Needed: the stub by which a robot carries a 1.2 kg gripper and its load, 1,500 a year.

Measured from its lower end, which rests on a seat in the gripper's hub:

- The hub's bore is 16 mm and surrounds it up to 20.5 mm; a split collar clamps the upper part.
- A 4 mm spring pin crosses hub and stub on the axis, 4 mm up.
- The robot's disc rests on the upper end, at 25.5 mm. Its 16 mm socket reaches down 4.8 mm at most, and one M8 screw enters up to 12 mm.
- A 4 mm dowel in the disc lies radially, its centre 2.5 mm below the upper end and its tip 5.2 mm from the axis. Seen from above, the pin's nearer mouth is 70 degrees clockwise from it.

The pull is 50 N. The stub is rinsed daily and its end is refitted whenever the robot changes.

Repeated refitting wears a thread, and the end stands bare in the wet, so the stub is stainless. Grade 303 turns and taps easily. It is 15.97 mm across, to slide into a 16 mm bore and socket, and 25.5 mm long.

The M8 thread is 13 mm deep in a hole drilled to 16 mm. The drill's point ends about 2.3 mm above the cross hole, so the two do not meet.

A keyway 4 mm wide and 3 mm deep takes the disc's dowel. It is cut 4.6 mm down from the end with a round bottom, and leaves 1 mm of metal to the M8 thread; a deeper one would soon break into it. The cross hole is drilled in a jig, which sets its 70 degrees from the keyway. Chamfers of 0.5 mm at both ends lead the stub into hub and disc.

The part in build123d (millimetres):

```python
"""Rod. The stub by which a robot carries the gripper; the flange disc that suits the robot is centred, doweled and screwed on its end."""

import math
from build123d import *

DRILL_POINT = 140
SLIT_ANGLE = -45
HUB_CHAMFER = 0.5
ROD_D, ROD_PLAY, ROD_SEAT, ROD_TOP = 16, 0.03, 2, 27.5
ROD_THREAD, ROD_CORE, ROD_TAPPED, ROD_DRILLED = 8, 6.8, 13, 16  # M8, for the robot's flange disc
KEYWAY_WIDTH, KEYWAY_LONG, KEYWAY_DEEP, KEYWAY_ANGLE = 4, 4.6, 3, -65  # takes a dowel ISO 2338 of 4 that lies across it in that disc
CROSS_PIN_D = 4
CROSS_PIN_Z = 6
MIN = Align.MIN
MID = Align.CENTER
UP = (MID, MID, MIN)


def tan(degrees):
    return math.tan(math.radians(degrees))


def blind_hole(plane, d, deep, lead=0, point=0):
    """A hole from a plane along its z: flat at the bottom or with a drill's point, with a lead-in."""
    with BuildPart() as part:
        with BuildSketch(Plane(plane.origin, plane.x_dir, -plane.y_dir)):
            mouth = [(d / 2 + lead, 0), (d / 2, lead)] if lead else [(d / 2, 0)]
            Polygon((0, 0), *mouth, (d / 2, deep), (0, deep + (d / 2 / tan(point / 2) if point else 0)), align=None)
        revolve(axis=Axis(plane.origin, plane.z_dir))
    return part.part


ROD_LENGTH = ROD_TOP - ROD_SEAT
ROD_PIN_AT = Plane(Rot(0, 0, SLIT_ANGLE - KEYWAY_ANGLE) * Plane((0, (ROD_PLAY - ROD_D) / 2, CROSS_PIN_Z - ROD_SEAT), (0, 0, 1), (0, 1, 0)).location)  # where the cross pin enters

with BuildPart() as part:
    Cylinder((ROD_D - ROD_PLAY) / 2, ROD_LENGTH, align=UP)
    chamfer(part.edges().filter_by(GeomType.CIRCLE), HUB_CHAMFER)
    into = Plane((0, 0, ROD_LENGTH), (1, 0, 0), (0, 0, -1))
    add([blind_hole(into, ROD_THREAD, ROD_TAPPED), blind_hole(into, ROD_CORE, ROD_DRILLED, point=DRILL_POINT)], mode=Mode.SUBTRACT)
    # Keyway that clocks the robot's flange disc
    with BuildSketch(Plane.YZ.offset(ROD_D / 2 - KEYWAY_DEEP)):
        with Locations((0, ROD_LENGTH)):
            SlotOverall(2 * KEYWAY_LONG, KEYWAY_WIDTH, rotation=90)
    extrude(amount=KEYWAY_DEEP, mode=Mode.SUBTRACT)
    # Hole for the cross pin
    add(blind_hole(ROD_PIN_AT.offset(-1), CROSS_PIN_D, ROD_D + 2, HUB_CHAMFER + 1), mode=Mode.SUBTRACT)

result = part.part
```
